- Closes the front of a small robot joint drive and holds its output bearing.
- z = 0 is the cap's front, z toward the gear.
- Bearing: 36 mm outside, z = 4 to 12, with a split outer ring that must be clamped endwise.
- Gear housing, 54 mm across: starts at z = 10 and holds the bearing's last 2 mm.
- Shaft seal, 30 mm outside and 3 mm wide, ahead of the bearing.
- Four M3 screws on a 44 mm circle, at 0°, 90°, 180° and 270°, come from the front and pull the whole drive together.
- A turning flange runs 1 mm ahead of the front. The encoder ring on it is 38.2 mm across.
- Encoder read head: one M2.5 screw, 22 mm from the axis at -45°.
- Tilting moment at the bearing: up to 35 N m.
- Six needed yearly. A mark must show the joint's zero.

The screws must squeeze the bearing's split ring, not the two housings. I therefore make the cap 9.8 mm long, which leaves 0.2 mm open to the gear housing. A shoulder 3 mm wide, between the 30 mm seal seat and the 36 mm bearing seat, presses on the ring.

The cap bears only on that shoulder, so its diameters count here, not the screws' circle. With 2 kN in each screw, the clamped stack stays shut up to 4 x 2,000 x (36² + 30²) / (8 x 36) = 61,000 N mm, or 61 N m, against 35.

The screw heads are countersunk flush. A normal 5.5 mm head would stand beside the turning encoder ring with only 0.15 mm between them. The outside matches the housing's 54 mm, which leaves metal on both sides of the screws.

It is 6061-T6, turned from bar in two chuckings. The screw holes, the read head's thread and a small zero mark in the rim are then drilled in a jig.

The model, in build123d:

```python
"""Small bearing cap. Presses on the output bearing's split outer ring, and stays clear of the gear housing. The knee's has a flange for the inner shin plate."""

from math import cos, radians, sin
from types import SimpleNamespace as Sizes
from build123d import *

CLEAR = {1.6: 1.8, 2: 2.4, 2.5: 2.9, 3: 3.4, 4: 4.5, 5: 5.5}
SUNK_HEAD = {3: 6.72, 4: 8.96, 5: 11.2}  # ISO 10642
BEARING_FIT = 0.01
LEAD_IN = 0.5
NIP = 0.2  # the gap that is left between two flanges whose screws must clamp a ring
DOWEL_LEAD_IN = 0.3
SMALL = Sizes(
    name="Small", reducer="Small", motor="Small", od=54, seat=52, sleeve=58, head=37, head_t=7, pilot=12, neck=24, seal=30, lip=4, bearing=(20, 36, 8), nut=(26, 30), hub_out=3,
    ring=50, ring_t=6, cup=35, cup_l=23.5, boss=23, cup_bore=6, stator=38, stator_l=14, rotor=22, watts=50, shaft="Rotor shaft", tail=(38, 11), taper=0, window=48, read_at=-45,
    output=Sizes(m=4, n=4, circle=29, start=45, dowel=4, dowel_at=0), stack=Sizes(m=3, n=4, circle=44, start=0, length=45, dowel=(3, 16), dowel_at=22.5),
    flex=Sizes(m=3, n=4, circle=13, start=0, length=10), radial=Sizes(m=3, angles=(45, 135, 225, 315), z=5, grip=5, dowel=(4, 8), dowel_at=67.5), cap_screws=None,
    foot=Sizes(m=4, reach=40, width=38, depth=30, spread=(24, 16)), fork=Sizes(name="Small", reach=43, width=36, front=30, back=30, ear=44, idle=60, boss=0, heads="Button"))
MEDIUM = Sizes(
    name="Medium", reducer="Medium", motor="Medium", od=65, seat=62, sleeve=68, head=43, head_t=7, pilot=12, neck=28, seal=35, lip=4, bearing=(25, 41, 8), nut=(31, 35), hub_out=3,
    ring=60, ring_t=6.5, cup=43, cup_l=26.5, boss=27, cup_bore=8, stator=38, stator_l=22, rotor=22, watts=60, shaft="Medium rotor shaft", tail=(38, 8), taper=0, window=53, read_at=-45,
    output=Sizes(m=4, n=4, circle=34, start=45, dowel=4, dowel_at=90), stack=Sizes(m=4, n=4, circle=54, start=0, length=50, dowel=(3, 16), dowel_at=22.5),
    flex=Sizes(m=4, n=6, circle=16, start=0, length=12), radial=SMALL.radial, cap_screws=None,
    foot=Sizes(m=4, reach=44, width=48, depth=32, spread=(24, 16)), fork=Sizes(name="Elbow", reach=50, width=44, front=24, back=39, ear=54, idle=70, boss=5, heads="Button"))
LARGE = Sizes(
    name="Large", reducer="Large", motor="Large", od=75, seat=72, sleeve=80, head=53, head_t=8, pilot=20, neck=35, seal=45, lip=5, bearing=(30, 55, 10), nut=(38, 42), hub_out=3,
    ring=70, ring_t=7.5, cup=51, cup_l=29, boss=34, cup_bore=12, stator=45, stator_l=14, rotor=27, watts=80, shaft="Rotor shaft", tail=(39, 8), taper=9, window=29, read_at=0,
    output=Sizes(m=5, n=6, circle=42, start=0, dowel=5, dowel_at=90), stack=Sizes(m=4, n=6, circle=62, start=30, length=55, dowel=(4, 16), dowel_at=45),
    flex=Sizes(m=4, n=6, circle=21, start=30, length=12), radial=Sizes(m=4, angles=(60, 120, 240, 300, 0, 180), z=5.5, grip=6, dowel=(5, 10), dowel_at=75), cap_screws=None,
    foot=Sizes(m=5, reach=62, width=56, depth=40, spread=(38, 22)))
STRONG = Sizes(**vars(LARGE) | dict(motor="Strong", stator=55, rotor=35, watts=125, tail=(49, 8)))
YAW = Sizes(**vars(LARGE) | dict(name="Yaw", od=86, neck=50, seal=60, bearing=(45, 70, 10), nut=(53, 56), hub_out=6, window=38,
                                 stack=Sizes(**vars(LARGE.stack) | dict(length=30)), cap_screws=Sizes(m=3, n=8, circle=77, start=22.5, length=20)))
HEAVY = Sizes(
    name="Heavy", reducer="Heavy", motor="Heavy", od=90, seat=87, sleeve=95, head=61, head_t=10, pilot=20, neck=45, seal=55, lip=5, bearing=(40, 65, 10), nut=(48, 52), hub_out=3,
    ring=85, ring_t=10, cup=63, cup_l=34, boss=44, cup_bore=16, stator=70, stator_l=18, rotor=46, watts=185, shaft="Heavy rotor shaft", tail=(64, 8), taper=9, window=33, read_at=None,
    output=Sizes(m=5, n=6, circle=52, start=0, dowel=5, dowel_at=90), stack=Sizes(m=4, n=12, circle=75, start=15, length=60, dowel=(4, 20), dowel_at=30),
    flex=Sizes(m=5, n=6, circle=29, start=30, length=12), radial=Sizes(**vars(LARGE.radial) | dict(dowel_at=90)), cap_screws=None,
    foot=Sizes(m=5, reach=62, width=56, depth=44, spread=(38, 26)))
SPIGOT = 2
ZERO_MARK = (1.5, 0.8)
CAN_BEARING = (45, 55, 6)
STATOR_Z = 7
CAN_WALL = 3.5
COVER_T = 2
for size in (SMALL, MEDIUM, LARGE, STRONG, YAW, HEAVY):
    size.cap_z = size.head_t + 1
    size.bearing_z = size.cap_z + size.lip
    size.housing_z = size.bearing_z + size.bearing[2] - SPIGOT
    size.cup_z = size.bearing_z + size.bearing[2] + size.hub_out
    size.nut_t = size.hub_out - 0.5
    size.crown_bore = max(size.boss, size.bearing[0]) + 1
    size.ring_z = size.cup_z + size.cup_l - size.ring_t
    size.gear = size.cup_z + size.cup_l + SPIGOT
    size.read_r = size.od / 2 - 5
    size.can = size.stator + 2 * CAN_WALL
    size.stator_end = STATOR_Z + size.stator_l
    size.cover_z = size.stator_end + 3
    size.motor_l = size.cover_z + COVER_T + size.tail[1]
    size.cover_screws = Sizes(m=1.6 if size.can == CAN_BEARING[0] else 2, n=3, circle=size.stator + 3.2, start=30)  # a can bearing passes over their heads
PLATE = 8
CROSS = Sizes(name="Cross", holds=LARGE, on=LARGE, pad=49, width=54, shift=7, end=42)
FORK_HALF = LARGE.gear - CROSS.shift
THIGH_W = 129
SHIN_W = 2 * FORK_HALF
KNEE_GAP = (THIGH_W - SHIN_W) / 2 - PLATE
KNEE_FLANGE = Sizes(d=99, t=6, m=4, n=6, circle=89, start=0, dowel=4, dowel_at=90)  # ties the inner shin plate to the knee


def section(outer, bore=(), start=0, edge=LEAD_IN):
    """Half the section of a round piece, its outside corners broken. Steps are (diameter, length), cones (from, to, length)."""
    def run(steps):
        z, points = start, []
        for *d, length in steps:
            points += [(d[0] / 2, z), (d[-1] / 2, z + length)]
            z += length
        return points

    outside = run(outer)
    inside = run(bore or [(0, outside[-1][1] - start)])
    corners = [Vector(p) for p in dict.fromkeys((round(r, 4), round(z, 4)) for r, z in outside + inside[::-1])]
    steps, points = [(round(r, 4), round(z, 4)) for r, z in inside if r < 7.5], []  # inside a narrow bore no tool reaches a step's edge
    for a, b, c in zip(corners[-1:] + corners, corners, corners[1:] + corners[:1]):
        back, on = (a - b).normalized(), (c - b).normalized()
        cut = min(edge, (a - b).length / 3, (c - b).length / 3)
        sharp = b.X == 0 or cut < 0.15 or start < b.Y < round(outside[-1][1], 4) and (b.X, b.Y) in steps
        points += [b + back * cut, b + on * cut] if on.cross(back).Z > 0.9 and not sharp else [b]
    return Plane.XZ * Face(Wire.make_polygon(points))


def circle(pattern):
    """The points of a bolt circle."""
    turns = [radians(pattern.start + 360 * i / pattern.n) for i in range(pattern.n)]
    return [(pattern.circle / 2 * cos(t), pattern.circle / 2 * sin(t)) for t in turns]


def on(points, z=0, down=False):
    """Places on the face at height z; down: that face looks toward -z."""
    return [Pos(x, y, z) * Rot(180 * down, 0, 0) for x, y in points]


def around(angles, diameter, z):
    """Places on a cylinder, looking outward."""
    return [Rot(0, 0, a) * Pos(diameter / 2, 0, z) * Rot(0, 90, 0) for a in angles]


def holes(places, d, depth=None):
    with Locations(*places):
        Hole(d / 2, depth)


def sunk(places, m, depth):
    with Locations(*places):
        CounterSinkHole(CLEAR[m] / 2, SUNK_HEAD[m] / 2, depth, 90)


def dowel_points(pattern):
    """Two dowels lie opposite each other on a bolt circle."""
    return circle(Sizes(n=2, circle=pattern.circle, start=pattern.dowel_at))


def dowel_holes(places, d, depth):
    """Reamed, with a lead-in."""
    with Locations(*places):
        CounterSinkHole(d / 2, d / 2 + DOWEL_LEAD_IN, depth, 90)


def zero_mark(d, z):
    """The marks on flange and cap line up when the robot stands upright."""
    holes(around([180], d, z), *ZERO_MARK)


size = SMALL
knee = False

length, screws, f = size.housing_z - NIP - size.cap_z, size.cap_screws or size.stack, KNEE_FLANGE
plate_z = KNEE_GAP + PLATE - size.cap_z
outer = [(size.od, plate_z), (f.d, f.t), (size.od, length - plate_z - f.t)] if knee else [(size.od, length)]
with BuildPart() as cap:
    revolve(section(outer, [(size.seal, size.lip), (size.bearing[1] - BEARING_FIT, length - size.lip)]), Axis.Z)
    sunk(on(circle(screws), down=True), screws.m, length)
    if knee:
        holes(on(circle(f)), f.m)
        dowel_holes(on(dowel_points(f), plate_z, down=True), f.dowel, f.t)
    elif size.read_at is not None:
        holes([Rot(0, 0, size.read_at) * Pos(size.read_r, 0)], 2.5)
    zero_mark(f.d if knee else size.od, length / 2)

result = cap.part
```
